A small servo motor's front ball bearing has to stay put in its aluminium end shield. This part holds it from the front. Stations run rearward from the flange face.

- Bearing: outer ring 26 mm across, front face at 2.5 and 21.2 mm across inside; only this ring may be touched.
- Recess in the shield: 35.6 mm across, floor at 2.7. It opens in the front of the shield's pilot, which stands 1.6 mm ahead of the flange face.
- Shield threads: three M2.5 on a 30.4 mm circle, at 90, 210 and 330 degrees, for pan heads 5 mm across and 2.1 high.
- Turning inside: a 10 mm shaft, and a circlip that sweeps 16.2 mm across between 1.5 and 2.5.
- A customer's hub turns as near as 2.2 mm ahead of the flange face; no screw head may stand out toward it.
- Thrust: 70 N forward.
- Dry workshop air; 6,000 a year.

The part must press on a narrow ring and clear everything that turns inside it. That makes a cup: a 1.8 mm web in front and a thick rim behind. At 6,000 a year I die-cast it in aluminium A380 and use it as cast, so the walls have draft.

The pocket is 21.4 mm across. It clears the circlip by 2.5 mm all round, and its rim bears on the bearing's outer ring alone. The 12.8 mm hole leaves 1.4 mm round the shaft.

The back ends at station 2.5, which is 0.2 mm short of the recess floor. The screws therefore pull the rim onto the bearing, not onto the shield. Each takes about 70 / 3 = 23 N of thrust.

Three notches, 2.2 mm deep, sink the 2.1 mm heads and leave 1.9 mm of metal under them. They run out through the rim. The outside is 35.4 mm at the back and drops into the recess with 0.1 mm a side.

CAD program (FreeCAD, mm):

```python
"""Bearing retainer. A cup ring: its back clamps the front bearing's outer ring against the shield's shoulder.

z runs rearward from the part's front, which lies at station -1.6, level with the front of the shield's pilot.
"""

import math
import FreeCAD as App
import Part
from FreeCAD import Vector

PILOT_H = 1.6
M25_CLEAR = 2.7
DRAFT_IN = 3
FRONT_BEARING_AT = 2.5
RETAINER_D = 35.4
RETAINER_HOLE = 12.8
RETAINER_CIRCLE, RETAINER_ANGLE, NOTCH_W, NOTCH_DEEP = 30.4, 90, 5.8, 2.2
RETAINER_T, RETAINER_WEB, RETAINER_POCKET = PILOT_H + FRONT_BEARING_AT, 1.8, 21.4


def polar(radius, degrees):
    return radius * math.cos(math.radians(degrees)), radius * math.sin(math.radians(degrees))


RETAINER_HOLES = [polar(RETAINER_CIRCLE / 2, RETAINER_ANGLE + 120 * k) for k in range(3)]


def notch():
    """A drafted notch with a round inner end about the origin, open towards -y."""
    low = NOTCH_W / 2
    high = low - NOTCH_DEEP * math.tan(math.radians(DRAFT_IN))
    end = Part.makeCone(low, high, NOTCH_DEEP, Vector(0, 0, 0), Vector(0, 0, 1), 180)
    profile = Part.makePolygon([Vector(-low, 0, 0), Vector(low, 0, 0), Vector(high, 0, NOTCH_DEEP),
                                Vector(-high, 0, NOTCH_DEEP), Vector(-low, 0, 0)])
    channel = Part.Face(profile).extrude(Vector(0, -NOTCH_W, 0))
    return end.fuse(channel).removeSplitter()


r, pocket, hole = RETAINER_D / 2, RETAINER_POCKET / 2, RETAINER_HOLE / 2
points = [(hole + 0.15, 0), (r - 0.15, 0), (r, RETAINER_T), (pocket, RETAINER_T), (pocket - 0.2, RETAINER_WEB), (hole, RETAINER_WEB)]
section = Part.Face(Part.makePolygon([Vector(x, 0, z) for x, z in points + points[:1]]))
retainer = section.revolve(Vector(0, 0, 0), Vector(0, 0, 1), 360)

# the corner at the foot of the pocket's wall
corner = [e for e in retainer.Edges
          if isinstance(e.Curve, Part.Circle) and abs(e.Curve.Radius - (pocket - 0.2)) < 1e-4]
retainer = retainer.makeFillet(0.8, corner)

for k, (x, y) in enumerate(RETAINER_HOLES):
    cutter = notch()
    cutter.Placement = App.Placement(Vector(x, y, 0), App.Rotation(Vector(0, 0, 1), RETAINER_ANGLE + 120 * k + 90))
    retainer = retainer.cut(cutter)

for x, y in RETAINER_HOLES:
    retainer = retainer.cut(Part.makeCone(M25_CLEAR / 2, M25_CLEAR / 2 + 0.15, RETAINER_T - NOTCH_DEEP, Vector(x, y, NOTCH_DEEP)))

result = retainer
Part.show(result)
```
